Between a drone's motor and its propeller sits a disc that also carries the spinner. Eighty a year, two per aircraft. Heights are from the motor's front face, forward positive.

- Motor: 10 mm shaft as pilot, four M4 threads on a 22 mm circle. The propeller hub, 36 mm across, clamps on the front under the same screws.
- Thrust 135 N, torque 5 N m, speed 7,700 rpm.
- Spinner: 90 mm outside, seated at height 1.5. Two slots for the blades cut through its rear edge, where a rim 87.6 mm across, 1.2 thick and 2.5 long reaches back. The rim must not spread at speed.
- Motor cowl: 90 mm across, ending at height -17.5. The motor's cooling air leaves between cowl and disc all round.
- Must run true.

At 7,700 rpm the spinner's rim feels about 2,900 g, and the blade slots have cut it into two arcs that would bend outward. I hold it from outside, in a groove 2.5 mm wide and 3 mm deep with a 1 mm outer wall. The rim has 0.2 mm of play in radius before it bears.

Everything is round and has to run true, so the disc is turned from 6061-T6, with a 10.02 mm bore on the motor's shaft. The middle is 3 mm thick and clamped between motor and hub. The torque puts 5 / 0.011 / 4 = 114 N on each M4 screw, which is light.

Behind the groove a skirt 1.5 mm thick carries the 90 mm outline back to -12.5. That leaves a 5 mm ring open to the cowl for the motor's air. Six 20 mm holes on a 60 mm circle take out about 15 g. They lie between the hub and the groove, and leave spokes 10 mm wide.

CAD program (CadQuery, mm):

```python
"""Backplate."""

import cadquery as cq

PROP_CIRCLE = 22
BACKPLATE = [(5.01, 0), (40.5, 0), (40.5, -3), (43.5, -3), (43.5, -12.5), (45, -12.5), (45, 1.5), (41.5, 1.5), (41.5, 2.6), (41.1, 3), (5.01, 3)]
SPINNER_GROOVE = (2.5, 3)
BACKPLATE_HOLES = (6, 60, 20)

CLEARANCE = {2: 2.4, 2.5: 2.9, 3: 3.4, 4: 4.5, 5: 5.5}
GROOVE_RS, GROOVE_FLOOR = (BACKPLATE[7][0], BACKPLATE[7][0] + SPINNER_GROOVE[0]), BACKPLATE[7][1] - SPINNER_GROOVE[1]

groove = (
    cq.Workplane("XY")
    .workplane(offset=GROOVE_FLOOR)
    .circle(GROOVE_RS[1])
    .circle(GROOVE_RS[0])
    .extrude(SPINNER_GROOVE[1])
)

count, circle, diameter = BACKPLATE_HOLES

result = (
    cq.Workplane("XZ")
    .polyline(BACKPLATE)
    .close()
    .revolve(360, (0, 0), (0, 1))
    .cut(groove)
    .faces(">Z")
    .workplane(origin=(0, 0, 0))
    .polarArray(PROP_CIRCLE / 2, 45, 360, 4)
    .hole(CLEARANCE[4])
    .faces(">Z")
    .workplane(origin=(0, 0, 0))
    .polarArray(circle / 2, 0, 360, count)
    .hole(diameter)
)
```
